A servo motor's shaft is made in two lengths. This is the rear one, which runs in the rear bearing and turns the encoder. Measure z rearward from the end face of the front length.

- Front length: 38 mm across at its end, with a 22 mm socket 46 mm deep.
- Rotor end plate: bore 38, 8 mm thick, shrunk on at z = 0 to 8.
- Ball bearing, bore 25: z = 65 to 80, stopped on its front side.
- Fixed shield: a 26 mm hole at z = 83 to 89.
- Encoder hub: 1:10 taper, 12 mm across at z = 101, 16 mm long, drawn on by an M4 screw that reaches 10 mm into the end.
- Load: 350 N radially at the bearing, turning at up to 6,000 rpm. The working torque leaves through the front length.
- 3,000 a year.

Hardly any torque passes here; what counts is that journal and taper run true. I turn the piece from 42CrMo4 bar and grind pin, plate seat, journal and taper.

The pin is 22.04 mm across for a press fit and 45 mm long, so the shoulder seats on the front length's end face before the pin meets the socket's floor. The bearing load acts 72.5 mm behind that face: 350 N × 72.5 mm over 1,045 mm³ is 24 MPa in the pin, which is low for this steel.

From there the diameters only step down, so each ring slides on from the rear: 38.04 mm for the end plate, 32 mm up to the bearing's shoulder, 25.01 mm for the journal, and a 20 mm nose that clears the shield by 3 mm all round. The M4 thread is 12 mm deep, 2 mm more than the screw uses.

The model, in build123d:

```python
"""Tail shaft."""

from math import radians, tan
from build123d import *

LEAD_IN = 0.5
BEARING_GRIP = 0.01  # k5
PRESS_GRIP = 0.04  # between ground faces
PITCH = {2.5: 0.45, 3: 0.5, 4: 0.7, 6: 1, 10: 1.5}
STACK_AT = 60
STACK_L = 180
STACK_END = STACK_AT + STACK_L
CORE_BORE = 38
END_PLATE_T = 8
REAR_BEARING = (25, 52, 15)
REAR_BEARING_AT = 305
TAIL_D = 32
NOSE_D = 20
TAIL_PIN_D, TAIL_PIN_L = 22, 45  # the shaft is two pieces, pressed together under the core
TAPER_D, TAPER, TAPER_L, TAPER_TAP = 12, 0.1, 16, 12  # the encoder's 1:10 seat
REAR_BEARING_END = REAR_BEARING_AT + REAR_BEARING[2]
ENCODER_AT = 341
HUB_SCREW = (4, 16)


def lean(height, angle):
    """What a face gives way over that height at that draft."""
    return height * tan(radians(angle))


def drill_depth(size, tapped):
    """Depth of the full diameter under a blind thread."""
    return tapped + 1.75 * PITCH[size]


PLATE_SEAT_R = (CORE_BORE + PRESS_GRIP) / 2
PIN_R, TAIL_JOURNAL_R = (TAIL_PIN_D + PRESS_GRIP) / 2, (REAR_BEARING[0] + BEARING_GRIP) / 2
TAIL_SHOULDER, TAPER_FROM = REAR_BEARING_AT - STACK_END, ENCODER_AT - STACK_END
TAIL_JOURNAL_END, TAIL_L, TAPER_TIP_R = REAR_BEARING_END + 1 - STACK_END, TAPER_FROM + TAPER_L, (TAPER_D - TAPER * TAPER_L) / 2
TAIL_FRONT = [(PIN_R - LEAD_IN, -TAIL_PIN_L), (PIN_R, 1 - TAIL_PIN_L), (PIN_R, 0), (PLATE_SEAT_R - 0.3, 0), (PLATE_SEAT_R, 0.3)]
TAIL_REAR = [(TAPER_TIP_R - 0.3, TAIL_L), (TAPER_TIP_R + 0.3 * TAPER / 2, TAIL_L - 0.3), (TAPER_D / 2 + TAPER, TAPER_FROM - 2), (NOSE_D / 2 - LEAD_IN, TAPER_FROM - 2),
             (NOSE_D / 2, TAPER_FROM - 2 - LEAD_IN), (NOSE_D / 2, TAIL_JOURNAL_END), (TAIL_JOURNAL_R - LEAD_IN, TAIL_JOURNAL_END), (TAIL_JOURNAL_R, TAIL_JOURNAL_END - 1),
             (TAIL_JOURNAL_R, TAIL_SHOULDER), (TAIL_D / 2 - LEAD_IN, TAIL_SHOULDER), (TAIL_D / 2, TAIL_SHOULDER - LEAD_IN), (TAIL_D / 2, END_PLATE_T + 1),
             (PLATE_SEAT_R - LEAD_IN, END_PLATE_T + 1), (PLATE_SEAT_R, END_PLATE_T)]


def half_section(points, round_at=(), radius=0):
    """The face that a turned piece is revolved from, with the corners numbered in round_at rounded."""
    with BuildSketch() as face:
        Polygon(*points, align=None)
        if round_at:
            fillet([face.vertices().sort_by_distance((*points[k], 0))[0] for k in round_at], radius)
    return Plane.XZ * face.sketch


def blind_hole(size, depth, tip=140):
    """Half section of a drilled hole that goes down from z = 0."""
    return half_section([(0, 0), (size / 2, 0), (size / 2, -depth), (0, -depth - lean(size / 2, 90 - tip / 2))])


def tapped_hole(size, tapped):
    """A blind thread that goes down from z = 0, with its drilled run-out."""
    with BuildPart() as hole:
        revolve(blind_hole(size - PITCH[size], drill_depth(size, tapped)), Axis.Z)
        Cylinder(size / 2, tapped, align=(Align.CENTER, Align.CENTER, Align.MAX))
    return hole.part


with BuildPart() as tail:
    revolve(half_section([(0, -TAIL_PIN_L), *TAIL_FRONT, *TAIL_REAR[::-1], (0, TAIL_L)]), Axis.Z)
    with Locations((0, 0, TAIL_L)):
        add(tapped_hole(HUB_SCREW[0], TAPER_TAP), mode=Mode.SUBTRACT)
        CounterSinkHole(HUB_SCREW[0] / 2 - 0.5, HUB_SCREW[0] / 2 + 0.75, HUB_SCREW[0], 60)

result = tail.part
```
